Design the sliding head that guides three punch pins and holds the paper under them; 400,000 a year, two per punch. Datum: the middle pin's axis on the die face, y to the rear.

- Pins, 5.47 mm, at x −19, 0 and 19. Their 10 mm collars come down to z 8.6.
- Return springs round them, 9.7 mm outside and 7.7 inside, need 6.2 mm under the collar at that point.
- A steel die plate below, joined by two 2 mm m6 dowels at x ±13, y 9, and two 3 mm rivets at x ±13, y 14. The dies leave 0.055 mm round each pin.
- Paper enters from the front over a deck at z 0.3, up to 1.05 mm thick, and stops 6 mm behind the pins.
- A finger slides the head along x. Setting marks lie on the deck at y 28 to 33.
- The other head comes within 57 mm, centre to centre.

Moulds must open straight.

Guides, paper stop, spring seats and finger grip fit in one zinc die casting, painted black and shaped so that the mould needs no slides.

The roof starts at z 1.5, which leaves 1.2 mm over the deck, and flares at the front to lead paper in. It also strips the paper from the rising pins. The back wall stands at y 6. Spring seats are sunk to z 2.4, giving the springs their 6.2 mm.

Bosses rise inside the springs to z 8.2, so each 5.5 mm bore guides its pin over 6.7 mm. A cocked pin is then 0.015 + 0.03 × 1.5 / 6.7 = 0.02 mm off at the die. To keep that accuracy, bores and 1.99 mm dowel holes are reamed after painting, through the head and its plate clamped together.

Two lugs take dowels and rivets. A 2.4 mm fin serves the finger and ends at y 29.5, over the marks. The head is 51.5 mm long.

The model, in CadQuery:

```python
"""Head."""

import cadquery as cq

HOLE_D, PITCH = 5.5, 19
MARGIN = 6
HEAD_L, ROOF_FRONT, BACK_T, ROOF_H, SLOT_H, MOUTH_L, MOUTH_H = 51.5, -7, 2.5, 4, 1.5, 2, 1.4
BOSS_D, BOSS_H, SEAT_D, SEAT_H, LUG_D = 7.4, 8.2, 10.5, 2.4, 8
POINTER_T, POINTER_END, CAST_DRAFT, CAST_R = 2.4, 29.5, 1.5, 0.4
PIN_XS = (-PITCH, 0, PITCH)
POST_XS = (-13, 13)
POST_Y = 14
TAIL_D = 3
TAIL_PLAY = 0.2
DOWEL_HOLE_D = 1.99
DOWEL_Y = 9


def paper_mouth():
    """The flare under the roof's front edge."""
    return (
        cq.Workplane("YZ", origin=(0, ROOF_FRONT, SLOT_H))
        .polyline([(-MOUTH_L / 2, 0), (MOUTH_L, 0), (-MOUTH_L / 2, 1.5 * MOUTH_H)])
        .close()
        .extrude(HEAD_L / 2 + 2, both=True)
    )


def head_plan(z):
    """The outline of the roof and its rivet lugs, at height z."""
    back, side, r = MARGIN + BACK_T, HEAD_L / 2, 2 * CAST_R
    plan = (
        cq.Workplane("XY", origin=(0, 0, z))
        .moveTo(-side + r, ROOF_FRONT)
        .lineTo(side - r, ROOF_FRONT)
        .tangentArcPoint((r, r))
        .lineTo(side, back - r)
        .tangentArcPoint((-r, r))
    )
    for x in reversed(POST_XS):
        plan = (
            plan.lineTo(x + LUG_D / 2 + r, back)
            .tangentArcPoint((-r, r))
            .lineTo(x + LUG_D / 2, POST_Y)
            .threePointArc((x, POST_Y + LUG_D / 2), (x - LUG_D / 2, POST_Y))
            .lineTo(x - LUG_D / 2, back + r)
            .tangentArcPoint((-r, -r))
        )
    return (
        plan.lineTo(-side + r, back)
        .tangentArcPoint((-r, -r))
        .lineTo(-side, ROOF_FRONT + r)
        .tangentArcPoint((r, -r))
        .close()
    )


def head_body():
    """The head without its holes."""
    # Roof, back wall and rivet lugs; behind the paper slot they stand on the die plate
    roof = head_plan(SLOT_H).extrude(ROOF_H - SLOT_H, taper=CAST_DRAFT)
    slot = cq.Workplane("XY").center(0, MARGIN - HEAD_L).rect(2 * HEAD_L, 2 * HEAD_L).extrude(ROOF_H, both=True)
    head = head_plan(0).extrude(SLOT_H).cut(slot).union(roof)
    # A fin for the finger points at the deck's ticks
    fin = (
        cq.Workplane("XY", origin=(0, (MARGIN + POINTER_END) / 2, SLOT_H))
        .slot2D(POINTER_END - MARGIN, POINTER_T, 90)
        .extrude(BOSS_H - SLOT_H, taper=CAST_DRAFT)
    )
    head = head.union(fin)
    # Spring seats round the guide bosses
    for x in PIN_XS:
        foot = cq.Vector(x, 0, SEAT_H)
        seat = cq.Solid.makeCone(SEAT_D / 2 - 0.1, SEAT_D / 2, ROOF_H - SEAT_H, foot)
        boss = cq.Solid.makeCone(BOSS_D / 2, BOSS_D / 2 - 0.1, BOSS_H - SEAT_H, foot)
        head = head.cut(cq.Workplane(obj=seat)).union(cq.Workplane(obj=boss))
    return head.cut(paper_mouth())


def holes(diameter, points):
    """Pins that cut holes through the whole head."""
    return cq.Workplane("XY").pushPoints(points).circle(diameter / 2).extrude(2 * BOSS_H, both=True)


result = (
    head_body()
    .cut(holes(HOLE_D, [(x, 0) for x in PIN_XS]))
    .cut(holes(TAIL_D + TAIL_PLAY, [(x, POST_Y) for x in POST_XS]))
    .cut(holes(DOWEL_HOLE_D, [(x, DOWEL_Y) for x in POST_XS]))
)
```
